The crane's tie rod ends in an eye that hangs on a 16 mm shoulder pin between two lugs. The lugs' inner faces are 40 mm apart, the eye is 17 mm wide and 32 mm across, and it must sit midway. Please design the piece that fills the space on each side of the eye. The lugs reach 25 mm from the pin's axis. The tie's 7 kN goes from the eye through the pin into the lugs, so your piece only stops the eye from wandering sideways as the jib is pushed about. The eye must stay free to settle to the tie's angle, with about 1 mm of side play in all. The store is damp and is wiped down daily. We need 120 a year, two per crane.

The space left is 40 − 17 = 23 mm. Taking off 1 mm of play and halving gives a ring 11 mm long on each side, so the eye stays within half a millimetre of the middle and never binds.

The bore is 16.5 mm, which slides over the 16 mm pin by hand. An outside diameter of 25 mm leaves a wall of 4.25 mm. That is a broad enough face against the eye, and it stays well inside the lugs' edge. With no share of the tie's pull, the ring needs no more.

I turn it from 304 stainless bar and drill it, because damp would rust plain steel between faces that nobody can wipe. One outer edge has a 0.5 mm chamfer.

The model, in CadQuery:

```python
"""Tie spacer."""

import cadquery as cq

UPRIGHT_W = 40
TIE_M = 16
LUG_PLAY = 1
EYE_W = 17
SPACER_D = 25

TIE_PIN_HOLE = TIE_M + 0.5
SPACER_L = (UPRIGHT_W - EYE_W - LUG_PLAY) / 2

spacer = (
    cq.Workplane("XY")
    .circle(SPACER_D / 2)
    .extrude(SPACER_L)
    .faces(">Z")
    .chamfer(0.5)
    .faces(">Z")
    .workplane()
    .hole(TIE_PIN_HOLE)
)

result = spacer
```
